Close a toy robot's gear bay and hold its gears and motors down. Datum: x, y from the front axle's middle, z from the floor. The tub has the lower half of each seat, up to z 60.

Each side, along y: 3 mm pins at x 26.15 (y 41.9–55.9), 38.95 (38.1–50.1), 51.75 (34.6–46.6); axle journals at x 0, 14 mm (y 45.6–48.2) and 22 mm (53.7–58); a motor at x 60.8, z 69.05, y 3–33.5, 24.2 mm can, flats 18.3 apart above and below. The tub's side walls are open above z 60, x −14 to 31 at the bottom, each end sloping outward by 3 degrees.

Middle: 3 mm pins at x 19.5 and 32.3, y −30.8 to 9.2, in a 3 mm bearing plate at their low end; their gears lift with up to 380 N. The plate narrows from radius 8 at x 0 to radius 3.6 at x 32.3. Through it at x 0 runs a 6 mm hexagon shaft with a 31.4 mm gear, y −27.7 to −21.2. A motor's flat top lies at z 56.9, x 45–75.

Tub posts end at z 35, with 2.15 mm holes: (−17, ±38), (42, ±22.3), (84, ±22). 20,000 a year.

The pins and journals all lie at z 60, so I make this the upper half of a split bearing block: drop the gears in, then close it. It is one ABS moulding. A 1.4 mm roof carries all the walls, which taper by 0.55 degrees and draw in one direction. The bearing walls end at z 60 in half-round seats for the pins and journals.

The 380 N lift is the load that matters. The screws therefore go down through deep wells to the posts at z 35, with 1.8 mm of plastic under each head, and a thick cross rib ties the middle gears' walls to the middle pair of wells.

Two tongues fill the openings in the tub's sides and form the top of the 22 mm journal seats. Their ends slope by 3 degrees, so they slide in without scraping. Cradles hold the side motors from above, and a single rib keeps the middle motor down by its flat.

The model, in CadQuery:

```python
"""Gear cover."""

from math import acos, copysign, cos, radians, sin, sqrt, tan
import cadquery as cq

WALL = 1.6
RIB_DRAFT = 0.55
SHUT_OFF = 3
PLAY = 0.25
ROOT_R = WALL / 4
LARGE = dict(hole=3.3, well=6.6)
SEAT = 1.8  # plastic under a screw's head
BAND = 1.5
CLEAT = 1
LUG = 2.5
HUB_R = 55
HUB_Z = HUB_R + LUG + BAND + CLEAT
SHAFT_AF = 6
SLEEVE_D = 12
DRUM_SPLIT = 32
WORM_M = 0.5
WORM_R = 3.25
WORM_TEETH = 36
WORM_CENTRES = WORM_R + WORM_M * WORM_TEETH / 2
PIN_D, PIN_L, PIN_CIRCLE, PIN_CENTRES, PIN_FOOT = 3, 40, 19.5, 12.8, 1.2
THRUST_Z, MIDDLE_PAD = 4.2, 13.9  # the faces that the output gear and the slow gear run on, and the middle gear
MOTOR_D = 24.2
MOTOR_FLATS = 18.3
MOTOR_L = 30.5
WORM_REACH = 12.6  # from the motor's face to the middle of its worm

FLIPPER_PINS = [PIN_CIRCLE, PIN_CIRCLE + PIN_CENTRES]
FLIPPER_GEAR_TOP = 10.8

TRACK_Y = (48.2, 53.7)
TRACK_PINS = [26.15 + k * PIN_CENTRES for k in range(3)]
TRACK_PINS_Y = [(41.9, 14), (38.1, 12), (34.6, 12)]  # inner end, length
TRACK_MOTOR = (TRACK_PINS[2] + PIN_CENTRES * cos(radians(45)), HUB_Z + PIN_CENTRES * sin(radians(45)))
TRACK_JOURNAL = 22
TRACK_TAIL = 14
BUSH_Y = 45.6

HULL_HALF = 57
SEAM_Z = 93
COVER_SCREWS = [(x, side * y) for x, y in [(-17, 38), (42, 22.3), (84, 22)] for side in (-1, 1)]
COVER_FOOT, COVER_X, WINDOW_X = 35, (-24, 90), (-14, 31)
FLIPPER_FACE = -DRUM_SPLIT
FLIPPER_MOTOR = (FLIPPER_PINS[1] + WORM_REACH, HUB_Z - WORM_CENTRES)

roof = SEAM_Z - 1.4
root = roof + 0.5


def wall(points, z0):
    """A wall with square corners, its outline at z0 drawn clockwise; it widens by its draft up to the root."""
    d = (root - z0) * tan(radians(RIB_DRAFT))
    low, high = [], []
    for before, (x, y), after in zip([points[-1], *points], points, [*points[1:], points[0]]):
        low.append((x, y, z0))
        high.append((x - copysign(d, after[1] - before[1]), y + copysign(d, after[0] - before[0]), root))
    loops = [low, high]
    for i in range(len(points)):
        loops.append([low[i - 1], low[i], high[i], high[i - 1]])
    faces = [cq.Face.makeFromWires(cq.Wire.makePolygon(loop, close=True)) for loop in loops]
    return cq.Workplane(obj=cq.Solid.makeSolid(cq.Shell.makeShell(faces)))


def rib(x0, x1, y0, y1, z0=HUB_Z):
    return wall([(x0, y0), (x0, y1), (x1, y1), (x1, y0)], z0)


def posts(d, places, z0, z1):
    """Of that diameter at z0, and widening toward z1."""
    height = z1 - z0
    cone = cq.Solid.makeCone(d / 2 + height * tan(radians(RIB_DRAFT)), d / 2, height)
    cone = cone.mirror("XY", (0, 0, height / 2)).rotate(cq.Vector(0, 0, 0), cq.Vector(0, 0, 1), 37)
    return cq.Workplane(origin=(0, 0, z0)).pushPoints(places).eachpoint(lambda loc: cone.moved(loc), True)


def seat(d, x, y0, y1):
    """A bore along y, at the height of the hubs."""
    plane = cq.Plane(origin=(x, y0, HUB_Z), xDir=(0, 0, -1), normal=(0, 1, 0))
    return cq.Workplane(plane).circle(d / 2).extrude(y1 - y0)


def inside_corner(shape, edge, r):
    """Whether two faces meet there in a hollow of 30 degrees or more, and are both wide enough for that radius."""
    faces = edge.ancestors(shape, "Face").Faces()
    at = edge.positionAt(0.5)
    first, last = faces[0].normalAt(at), faces[-1].normalAt(at)
    if first.cross(last).Length <= 0.5:
        return False
    slope = first.dot(last)
    ways = (last - first * slope).normalized(), (first - last * slope).normalized()
    return all(
        face.distance(cq.Vertex.makeVertex(*(at + way * (2 * r)).toTuple())) < 0.9 * r
        for face, way in zip((faces[0], faces[-1]), ways)
    )


def cove(part, r, z0, z1):
    """Rounds the inside corners that lie wholly between these heights."""
    shape = part.val()

    def chosen(edge):
        box = edge.BoundingBox()
        return z0 - 0.01 < box.zmin and box.zmax < z1 + 0.01 and inside_corner(shape, edge, r)

    return part.edges().filter(chosen).fillet(r)


part = (
    cq.Workplane(origin=(sum(COVER_X) / 2, 0, roof))
    .box(COVER_X[1] - COVER_X[0], 105, SEAM_Z - roof, centered=(True, True, False))
    .edges("|Z")
    .fillet(6)
)

# the tongues that fill the side windows
lean = (SEAM_Z - HUB_Z) * tan(radians(SHUT_OFF))
x0, x1 = WINDOW_X[0] + 0.1, WINDOW_X[1] - 0.1
side_window = (
    cq.Workplane("XZ")
    .polyline([(x0, HUB_Z), (x1, HUB_Z), (x1 + lean, SEAM_Z), (x0 - lean, SEAM_Z)])
    .close()
    .extrude(62, both=True)
)
tongue = (
    cq.Workplane("YZ")
    .polyline([(TRACK_Y[1] + 0.45, HUB_Z), (HULL_HALF - 0.6, HUB_Z), (HULL_HALF, SEAM_Z), (52, SEAM_Z), (52, roof), (TRACK_Y[1] + 0.13, roof)])
    .close()
    .extrude(50, both=True)
    .intersect(side_window)
)
part = part.union(tongue).union(tongue.mirror("XZ"))

# the walls that carry the gears' pins and journals
a, b, c = TRACK_PINS
inner = [(a - 10, 43.1), (a - 3, 43.1), (a - 3, 43.7), (a + 2.3, 43.7), (a + 2.3, 39.4), (b - 3, 39.4), (b - 3, 40), (b + 2.2, 40), (b + 2.2, 35.8), (c - 3, 35.8), (c - 3, 36.4), (c + 2.3, 36.4),
         (c + 2.3, 33.9), (b + 0.8, 33.9), (b + 0.8, 37.4), (a + 0.9, 37.4), (a + 0.9, 41.2), (a - 10, 41.2)]
outer = [(b - 3.2, 50.8), (b + 6.6, 50.8), (b + 6.6, 47.2), (c + 4, 47.2), (c + 4, 44.2), (b + 5.2, 44.2), (b + 5.2, 48.2), (b - 3.2, 48.2)]
for track in (wall(inner, HUB_Z), wall(outer, HUB_Z), rib(-10, 10, 46.2, 47.8)):
    part = part.union(track).union(track.mirror("XZ"))

flipper = [
    (-11, 38, PIN_FOOT + 0.3, PIN_FOOT + 2),
    *[(x - 2.8, x + 2.8, -0.2, 2) for x in (-7, *FLIPPER_PINS)],  # the flipper plate's seat
    (-7, 7, FLIPPER_GEAR_TOP + 0.3, FLIPPER_GEAR_TOP + 1.7),
    (29.2, 36.5, MIDDLE_PAD - WALL, MIDDLE_PAD - 0.05),
    (14, 36.5, 34.3, 36),
    (16, 35.8, 39.4, 41),
]
for x0, x1, y0, y1 in flipper:
    part = part.union(rib(x0, x1, FLIPPER_FACE + y0, FLIPPER_FACE + y1))

# carries the gears' thrust to the middle screws
foot = roof - 14
lean = (root - foot) * tan(radians(RIB_DRAFT))
thrust_length = (
    cq.Workplane("YZ", origin=(30, 0, 0))
    .polyline([(-30, foot), (24, foot), (24 + lean, root), (-30 - lean, root)])
    .close()
    .extrude(15)
)
thrust_rib = (
    cq.Workplane("XZ", origin=(0, 40, 0))
    .polyline([(35.4, foot), (38.6, foot), (38.6 + lean, root), (35.4 - lean, root)])
    .close()
    .extrude(80)
    .intersect(thrust_length)
)
part = part.union(thrust_rib)

# track motor cradles
x, z = TRACK_MOTOR
r, flat = MOTOR_D / 2 + 0.03, MOTOR_FLATS / 2 + 0.03
half = sqrt(r * r - flat * flat)
motor = (
    cq.Workplane("XZ", origin=(x, 0, z))
    .moveTo(-half, -flat)
    .lineTo(half, -flat)
    .threePointArc((r, 0), (half, flat))
    .lineTo(-half, flat)
    .threePointArc((-r, 0), (-half, -flat))
    .close()
    .extrude(40, both=True)
)
for y in (-28.2, -17.2, 16, 27):
    part = part.union(rib(x - 14.5, x + 14.5, y, y + 1.2, z).cut(motor))

part = part.union(rib(FLIPPER_MOTOR[0] + 3, FLIPPER_MOTOR[0] + MOTOR_L, -0.6, 0.6, FLIPPER_MOTOR[1] + MOTOR_FLATS / 2 + 0.03))
part = part.union(posts(LARGE["well"] + 2.4, COVER_SCREWS, COVER_FOOT, root))
part = cove(part, ROOT_R, HUB_Z, roof)

# bearing seats
for side in (-1, 1):
    part = part.cut(seat(TRACK_JOURNAL + PLAY, 0, side * (TRACK_Y[1] - 1), side * (HULL_HALF + 1)))
    part = part.cut(seat(TRACK_TAIL + PLAY, 0, side * (BUSH_Y - 1), side * TRACK_Y[0]))
    for x, (y, length) in zip(TRACK_PINS, TRACK_PINS_Y):
        part = part.cut(seat(PIN_D + 0.02, x, side * (y - 0.1), side * (y + length + 0.1)))

# the flipper plate: two circles and their tangents
ra, rb, far = SLEEVE_D / 2 + 2 + 0.03, 3.6 + 0.03, FLIPPER_PINS[1]
touch = acos((ra - rb) / far)
flipper_plate = (
    cq.Workplane("XZ", origin=(0, FLIPPER_FACE + PIN_FOOT - 0.05, HUB_Z))
    .moveTo(ra * cos(touch), ra * sin(touch))
    .threePointArc((-ra, 0), (ra * cos(touch), -ra * sin(touch)))
    .lineTo(far + rb * cos(touch), -rb * sin(touch))
    .threePointArc((far + rb, 0), (far + rb * cos(touch), rb * sin(touch)))
    .close()
    .extrude(-(THRUST_Z + 1 - PIN_FOOT + 0.05))
)
part = part.cut(flipper_plate)
part = part.cut(seat(SHAFT_AF + 2, 0, FLIPPER_FACE - 1, FLIPPER_FACE + MIDDLE_PAD))
for x in FLIPPER_PINS:
    part = part.cut(seat(PIN_D + 0.02, x, FLIPPER_FACE + THRUST_Z, FLIPPER_FACE + PIN_FOOT + PIN_L + 1))

# screw wells
part = part.cut(posts(LARGE["well"], COVER_SCREWS, COVER_FOOT + SEAT, SEAM_Z + 1))
part = part.cut(
    cq.Workplane(origin=(0, 0, COVER_FOOT - 1))
    .pushPoints(COVER_SCREWS)
    .circle(LARGE["hole"] / 2)
    .extrude(SEAT + 2)
)

result = part
```
